- Corner post of the floor frame under a vibration isolation table. It carries one air spring.
- Datum: the post's axis, with its lower end at z = 0. It stands on a 170 mm square foot plate. A 200 mm square cap plate with a 140 mm square opening lies on top, its underside at z = 274.
- Two hollow beams, 100 wide and 150 high, butt against two adjoining sides. They are centred at z = 123 and end 75 mm from the axis. The posts close their ends.
- An air tank of 110 mm diameter hangs inside on the axis, down to z = 205. A levelling screw in a boss of 36 mm reaches up to z = 46.
- Load: a 300 kg table with 250 kg on it may rest on two diagonal posts, 550 × 9.81 / 2 = 2.7 kN each.
- Weight counts, as 300 kg is the table's limit.
- Indoors, 5 to 40 °C. One design for all four corners, 400 a year.

The post has to join a foot, a cap and two beams, and leave room inside for a tank. Square tube in S235 does all of this with a saw cut and two drilled holes, and it welds readily.

The tube is 150 mm square with a 4 mm wall. Its 142 mm inside leaves 16 mm round the tank. With 12 mm corners, each side has a flat 126 mm wide, so a 100 mm beam lands on flat metal with 13 mm beside it for the weld.

Strength does not set the wall: 2.7 kN on about 2,270 mm² is 1.2 MPa. A 6 mm wall would add 2.4 kg to each post for nothing.

A 6 mm hole at z = 123 in each of the two beam sides vents the beam into the post. Without it, a beam with no other opening would be sealed by its last weld, with hot air trapped inside. The two holes sit on adjoining sides, so the same post fits every corner when turned by quarters.

The model, in CadQuery:

```python
"""Leg."""

import cadquery as cq

VENT_D = 6
LEG, LEG_R = 150, 12
LEG_WALL = 4
FOOT_PLATE_T = 12
FOOT_PLATE_Z = 86
CAP_Z = 372
LEG_Z = FOOT_PLATE_Z + FOOT_PLATE_T
BEAM_H = 150
BEAM_Z = 146
BEAM_MID = BEAM_Z + BEAM_H / 2

leg = (
    cq.Workplane("XY")
    .rect(LEG, LEG)
    .extrude(CAP_Z - LEG_Z)
    .edges("|Z")
    .fillet(LEG_R)
    .faces("|Z")
    .shell(-LEG_WALL)
)
for inward in ((-1, 0, 0), (0, 1, 0)):  # each beam vents into the leg
    vent = (
        cq.Workplane(cq.Plane(origin=(0, 0, BEAM_MID - LEG_Z), normal=inward))
        .circle(VENT_D / 2)
        .extrude(LEG)
    )
    leg = leg.cut(vent)

result = leg
```
